Twenty a year of these close the left and right sides of a guarded chamber in which a sensor moves; people should see in but not reach in. Heights are from the underside of the steel deck, whose edge is 12 mm thick and lies flush with the frame's outer face. The frame is 800 mm deep and 1,030 mm high. Its corner posts take M5 screws 385 mm to each side of the middle, anywhere in height. A middle rail at 525 mm and a top rail at 1,015 mm take M5 screws anywhere along them. Two tapped angles on the deck take M5 screws at 25 mm, 140 mm to each side of the middle. Inside, a fixed end cap of the machine comes to 6 mm from the frame's outer face. The panel must come off from outside for service, and temperatures change by 20 degrees.

The end cap settles where the panel goes. A sheet held in the frame's slots would lie about 15 mm inside the outer face and hit it, so the panel lies flat on the outside, where it also comes off without taking the frame apart.

It is lightly smoked polycarbonate, 5 mm thick, which stays whole when struck. The sheet is routed to 800 x 1,030 mm with 3 mm corner radii, and covers everything from the deck's underside to the top of the frame, so no gap is left at the deck.

Twelve screws hold it: four in each post line, one in the middle of each rail, and two in the deck's angles. The last two keep the lower edge from being pulled outward.

The holes are 7 mm for M5. Over the 990 mm between the lowest and the highest screws, the sheet grows about 0.9 mm more than the aluminium in 20 degrees, and the 1 mm of room round each screw takes that up.

The model, in build123d:

```python
"""Side panel, drawn lying down: x runs from the middle of the frame's depth, and y is the height over the floor, with the deck's underside at 620."""

from build123d import *

CELL_D = 800
BASE_TOP = 620
DECK_T = 12
DECK_Z = BASE_TOP + DECK_T
BAR = 30
GUARD_TOP = 1650
MID_Z = 1145
POST_Y = (CELL_D - BAR) / 2
TOP_Z = GUARD_TOP - BAR / 2
PANEL_T = 5
PANEL_HOLE = 7
PANEL_H = GUARD_TOP - BASE_TOP
PANEL_ROWS = (DECK_Z + 70, MID_Z - 70, TOP_Z - 70)
SIDE_PANEL_HOLES = [*((y, z) for y in (-POST_Y, POST_Y) for z in (*PANEL_ROWS, TOP_Z)), (0, MID_Z), (0, TOP_Z)]
CLIP_HOLE = 13
CLIP_AT = (-140, 140)
CLIP_HOLES = [(along, DECK_Z + CLIP_HOLE) for along in CLIP_AT]
w = CELL_D
h = PANEL_H
t = PANEL_T
drilled = [(SIDE_PANEL_HOLES + CLIP_HOLES, PANEL_HOLE)]
centre = (0, BASE_TOP + PANEL_H / 2)
r = 3

with BuildPart() as plate:
    with BuildSketch():
        with Locations(centre):
            RectangleRounded(w, h, r) if r else Rectangle(w, h)
        for points, d in drilled:
            with Locations(*points):
                Circle(d / 2, mode=Mode.SUBTRACT)
    extrude(amount=t)

result = plate.part
```
